Each propeller shaft of the rover changes length as its axle rises and falls, and this part joins its two halves. Both halves are 7.94 mm bar with two flats, 5 mm across. One half is fixed: measured from its shoulder, it is 9 mm long and has a 2.5 mm cross hole at 5 mm. The other half slides. Its tip lies 16 mm from that shoulder at rest, 12 mm at full bump and 18 mm at full droop, and its own shoulder comes as near as 37 mm. The universal joints at the two ends must stay in phase, even after the axle has been off. Torque is 1.6 N m, or 4.2 N m in a stall, at up to 1,385 rpm. The fitter enters the sliding half by feel. Dust gets at it. Six a year.

A slot with two flats carries the torque and takes the slider in only two positions, half a turn apart. Both keep the joints in phase. I turn the sleeve from C45, broach the slot and blacken it.

It is 34 mm long, 3 mm short of the sliding shoulder at full bump. The slider reaches in 18 mm at rest and still 16 mm at full droop. A stall then presses the flats with about 1,000 N on each side, some 22 MPa on average.

The slot measures 5.08 x 8.02 mm, which leaves 0.08 mm for grease across the flats. With an outside diameter of 12 mm, 1.25 mm of wall remains at the slot's corners.

A 90 degree countersink, 9.6 mm across, guides the slider in by feel. A 2.5 mm cross hole 5 mm from the other end takes the pin that holds the fixed half.

CAD program (CadQuery, mm):

```python
"""Propeller sleeve."""

import cadquery as cq

PIN = 2.5
PROP_AF = 5
PROP_PIN = 5
SLEEVE_D, SLEEVE_L, SLEEVE_MOUTH = 12, 34, 9.6
SLEEVE_BORE = (PROP_AF + 0.08, 8.02)


def make_propeller_sleeve():
    pin_hole = (
        cq.Workplane("YZ")
        .center(0, PROP_PIN)
        .circle(PIN / 2)
        .extrude(SLEEVE_D, both=True)
    )
    return (
        cq.Workplane("XY")
        .circle(SLEEVE_D / 2)
        .extrude(SLEEVE_L)
        .edges("%CIRCLE")
        .chamfer(0.5)
        .faces(">Z")
        .workplane()
        .rect(*SLEEVE_BORE)
        .cutThruAll()
        .faces(">Z")
        .workplane(origin=(0, 0, SLEEVE_L))
        .cskHole(SLEEVE_BORE[0] - 0.2, SLEEVE_MOUTH, 90)  # lead-in
        .cut(pin_hole)
    )


result = make_propeller_sleeve()
```
